- Main deck of a small four-rotor aircraft. It clamps four 5 mm arms from above and carries the electronics.
- Datum: centreline, y forward, z = 0 at its underside; mm.
- M3 arm screws from below end here at (±7, 12) and (±7, -9), reaching z = 4.5.
- M3 screws pass through into posts at (±12.4, 28.7), (±14.5, -31.9) and (±12.2, -93.8).
- Four M3 screws stand up from it at (±15.25, 16.25) and (±15.25, -14.25) for circuit boards, the lowest at z = 6. Arms must slide out sideways beneath them.
- A 10 W video unit, 30.5 x 32.5, sits at z = 9 on M2 screws at (±12.75, -47.25) and (±12.75, -72.75).
- Air scoops, open below, stand on it out to x = ±22.3 at y = -30.
- Each arm lifts with 16 N, up to 94 mm outside the plate.
- 5,000 a year.

The arms pry at the plate. At the rear, 16 N at 98 mm from the post screw, against 22 mm between the two screws along the arm, pulls about 71 N at the inner screw. I rout the plate from 2.5 mm phenolic laminate, which is flat on both faces and needs no tooling.

The inner screws need a thread, so their holes are 4.2 mm for knurled press nuts. These sit on top, where the pull seats them. With 1.5 mm of nut, the screw ends at z = 4.5 and stays 1.5 mm under the board.

The board screws are countersunk from below. The sinks are 6.7 mm wide for a 6 mm head, so the heads lie under the face and an arm slides past. Post holes are plain 3.2 mm, video holes 2.2 mm.

One vent opens under the video unit, to let air reach its underside; another lies between the rear arm roots. The outline widens to the scoops, whose open undersides it closes, and narrows along the video unit.

The part in build123d (millimetres):

```python
"""Middle plate. Countersinks up, as it is routed; it is fitted turned over."""

import math
from build123d import *

PLATE = 2.5
M3_CLEAR = 3.2
M2_CLEAR = 2.2
PRESS_NUT_HOLE = 4.2
STACK_SINK = 6.7  # the stack screws' heads lie under the middle plate's face, so that each arm slides out past them
FRONT_POST, MIDDLE_POST, REAR_POST = (12.4, 28.7), (14.5, -31.9), (12.2, -93.8)
POSTS = [FRONT_POST, MIDDLE_POST, REAR_POST]
FRONT_ROOT_SCREW, REAR_ROOT_SCREW = (7, 12), (7, -9)
STACK_Y, STACK_PITCH = 1, 30.5  # the 30.5 mm flight-stack pattern
STACK_SCREWS = [(STACK_PITCH / 2, STACK_Y + way * STACK_PITCH / 2) for way in (1, -1)]
VIDEO_Y, VIDEO_PITCH = -60, 25.5  # the 25.5 mm video-unit pattern
VIDEO_SCREWS = [(VIDEO_PITCH / 2, VIDEO_Y + way * VIDEO_PITCH / 2) for way in (1, -1)]
TAIL = [(16.7, -85.5, 6), (16.7, -92, 12), (14.8, -98.5, 2.5), (8.7, -98.5, 2), (5.5, -93.2, 5)]
MIDDLE_OUTLINE = [(17.2, 33.4, 1.5), (18.5, 28.5, 8), (22.7, 20.5, 3), (20.3, 14.5, 6), (20.3, -24, 8), (22.4, -30, 3), (21, -39, 4),
                  (16.5, -43, 2), (17.9, -45.5, 2), (17.9, -51, 2), (16.5, -53.5, 2), (16.5, -70, 6), (17.5, -76, 6), *TAIL]
CENTRE_VENT = [(5, -19.5, 1.5), (5, -28, 1.5)]  # between the rear arm roots
VIDEO_VENT = [(4, -47, 2), (9, -54, 2), (9, -64, 2), (4, -71, 2)]


def rounded(corners, radius=0, on=Plane.XY, inset=0):
    """A polygon whose corners (x, y, radius) are rounded; inset moves all its sides inward."""
    corners = [(Vector(x, y), r) for x, y, r in [(*c, radius)[:3] for c in corners]]
    if sum(a.cross(b).Z for (a, _), (b, _) in zip(corners, corners[1:] + corners[:1])) < 0:
        corners.reverse()
    turns = []
    for (last, _), (at, r), (following, _) in zip(corners[-1:] + corners, corners, corners[1:] + corners[:1]):
        come, go = (at - last).normalized(), (following - at).normalized()
        half = math.atan2(come.cross(go).Z, come.dot(go)) / 2
        at = at + Vector(-come.Y, come.X) * inset - come * inset * math.tan(half)
        back = (r - math.copysign(1, half) * inset) * abs(math.tan(half)) if r else 0
        turns.append((at - come * back, come, at + go * back))
    with BuildSketch() as sketch:
        with BuildLine():
            for (start, way, end), (onward, next_way, _) in zip(turns, turns[1:] + turns[:1]):
                assert (onward - end).dot(next_way) > 0, f"no room for the radius at {end}"
                if start != end:
                    TangentArc(start, end, tangent=way)
                Line(end, onward)
        make_face()
    return on * sketch.sketch


def whole(half):
    """The corners of the right half, and their mirror images."""
    return half + [(-x, *rest) for x, *rest in reversed(half) if x]


def pairs(points):
    return [(side * x, y) for x, y in points for side in (-1, 1)]


with BuildPart() as plate:
    with BuildSketch():
        add(rounded(whole(MIDDLE_OUTLINE)))
        add([rounded(whole(CENTRE_VENT)), rounded(whole(VIDEO_VENT))], mode=Mode.SUBTRACT)
    extrude(amount=PLATE)
    with Locations(*pairs(POSTS)):
        Hole(M3_CLEAR / 2)
    with Locations(*pairs([FRONT_ROOT_SCREW, REAR_ROOT_SCREW])):
        Hole(PRESS_NUT_HOLE / 2)
    with Locations(*[(x, y, PLATE) for x, y in pairs(STACK_SCREWS)]):
        CounterSinkHole(M3_CLEAR / 2, STACK_SINK / 2, counter_sink_angle=90)
    with Locations(*pairs(VIDEO_SCREWS)):
        Hole(M2_CLEAR / 2)

result = plate.part
```
